Four posts carry a camera shelf inside a dry housing; we need 100 a year.

Take the acrylic base's inner face as z = 0. It has M6 tapped holes on a 100 mm square, threaded 18 mm deep. The shelf's underside lies at z = 86.5. The shelf is 4 mm thick and is held to each post by an M4 x 12 screw from above.

Camera and shelf weigh 1.5 kg together. Transport gives knocks of 5 g from any side; assume the shelf doesn't stiffen the tops. A 4 mm network lead is tied along one of the posts and shouldn't slide round it.

Bending at the foot decides this part. Each post takes a quarter of 1.5 kg at 5 g, 18.4 N, at 86.5 mm, which is 1.6 N m. The weakest section is the 4.6 mm thread relief under the shoulder. If it carried all of that alone it would see 1,590 / 9.56 = 166 MPa, and 6061-T6 yields at about 275.

I saw the posts from 12 mm hexagon bar. The flats take a spanner and give the tied lead a face to lie on, and no milling is needed. One end is turned to an M6 stud 15 mm long, which stays clear of the bottom of the thread. The relief lets the full hexagon seat on the acrylic. The other end is drilled 13 mm deep and tapped M4; the screw reaches 8 mm into it.

The part in FreeCAD (millimetres):

```python
"""Post."""

import math

import FreeCAD as App
import Part
from FreeCAD import Vector

BASE_T = 22
SPIGOT_L = 20
POST_AF = 12
POST_STUD = 15
POST_TAP = 13
SHELF_T = 4
CAMERA_H = 69
Z_TURNTABLE, TURNTABLE_GAP = 202, 0.5
Z_CAMERA = Z_TURNTABLE - TURNTABLE_GAP - CAMERA_H
Z_SHELF = Z_CAMERA - SHELF_T
POST_L = Z_SHELF - BASE_T - SPIGOT_L

POST_RELIEF = (-2, 0, 4.6)

low, high, relief = POST_RELIEF

corner_r = POST_AF / 2 / math.cos(math.pi / 6)
corners = [
    Vector(corner_r * math.cos(i * math.pi / 3), corner_r * math.sin(i * math.pi / 3), 0)
    for i in range(6)
]
hexagon = Part.Face(Part.makePolygon(corners + corners[:1]))
post = hexagon.extrude(Vector(0, 0, POST_L))

stud_tip = Part.makeCone(2.2, 3, 0.8, Vector(0, 0, -POST_STUD))
stud = Part.makeCylinder(3, low - (0.8 - POST_STUD), Vector(0, 0, 0.8 - POST_STUD))
neck = Part.makeCylinder(relief / 2, high - low, Vector(0, 0, low))
post = post.multiFuse([neck, stud, stud_tip]).removeSplitter()

post = post.cut(Part.makeCylinder(2, POST_TAP, Vector(0, 0, POST_L - POST_TAP)))

result = post
Part.show(result)
```
